Grit must be kept out of the locking assemblies that clamp a crusher's rotor to its shaft. One sits in each end of the hub, and each needs a cover that can be taken off to reach its screws.

Measure from the shaft's axis and the hub's end face. The shaft is 200 mm in diameter here and steps down 10 mm outside the face. The hub is 340 mm across, and its recess opens to 264 mm at the mouth. The locking assembly's screw heads end 1 mm below the face. Three M12 threads, 24 mm deep, are equally spaced on a 298 mm circle.

Everything turns together at 530 rpm, so there is no rubbing. The housing's wear liners stand 30 mm from the hub's face, and broken stone falls through the space between. The covers go on over the shaft's end before the bearings. 200 a year.

Shaft, hub and cover turn as one, so no running seal is needed: a flat ring bedded in sealant closes the recess.

The bore is 201 mm, half a millimetre clear of the shaft all round, which is little for the sealant to fill. The outside is 336 mm. That keeps the edge 2 mm inside the hub's rim and leaves a sealing band (336 - 264) / 2 = 36 mm wide.

At 10 mm thick the ring ends level with the shaft's step and stays 20 mm from the liners. It also takes the countersinks for the M12 screws, which are 6.7 mm deep and leave 3.3 mm of straight hole below. Sunk heads give passing stone nothing to strike. Three equally spaced holes keep the ring balanced.

It is S355 plate, laser-cut, then drilled and countersunk; a flat ring needs no more at 200 a year.

The part in build123d (millimetres):

```python
"""Hub cover. Keeps the grit from a locking assembly; it is bedded in sealant."""

from math import cos, radians, sin
from build123d import *

CLEAR = {5: 5.5, 12: 13.5, 16: 18, 20: 22, 24: 26, 36: 37, 48: 52}
SUNK_HEAD = {12: 26.88, 16: 33.6}
HUB_COVER = (336, 10)
HUB_SCREWS = (3, 298)
LOCK = (200, 260, 65)  # locking assembly: bore, outside, width


def step(point, angle, ahead, left=0.0):
    """The point so far ahead of another at an angle, and so far to the left."""
    c, s = cos(radians(angle)), sin(radians(angle))
    return (point[0] + ahead * c - left * s, point[1] + ahead * s + left * c)


HUB_HOLES = [step((0, 0), 360 / HUB_SCREWS[0] * k, HUB_SCREWS[1] / 2) for k in range(HUB_SCREWS[0])]


def outline(corners):
    """A face through corners (u, v) or (u, v, radius)."""
    points = [c[:2] for c in corners]
    if sum(a[0] * b[1] - b[0] * a[1] for a, b in zip(points, points[1:] + points[:1])) < 0:
        points.reverse()
    with BuildSketch() as face:
        Polygon(*points, align=None)
        for u, v, *radius in corners:
            if any(radius):
                fillet(face.vertices().sort_by_distance((u, v, 0))[0], radius[0])
    return face.sketch


def plate(shape, thickness, holes=(), windows=()):
    """A flat plate on z = 0, with round holes (u, v, d) and windows."""
    face = outline(shape) if isinstance(shape, list) else shape
    openings = [outline(w) for w in windows]
    with BuildPart() as piece:
        with BuildSketch():
            add(face)
            for opening in openings:
                add(opening, mode=Mode.SUBTRACT)
            for u, v, d in holes:
                with Locations((u, v)):
                    Circle(d / 2, mode=Mode.SUBTRACT)
        extrude(amount=thickness)
    return piece.part


def disc(d, thickness, bore=0, holes=()):
    with BuildSketch() as face:
        Circle(d / 2)
    return plate(face.sketch, thickness, [*holes, *([(0, 0, bore)] if bore else [])])


blank = disc(*HUB_COVER, LOCK[0] + 1)
with BuildPart() as piece:
    add(blank)
    with Locations(*[(u, v, HUB_COVER[1]) for u, v in HUB_HOLES]):
        CounterSinkHole(CLEAR[12] / 2, SUNK_HEAD[12] / 2, counter_sink_angle=90)

result = piece.part
```
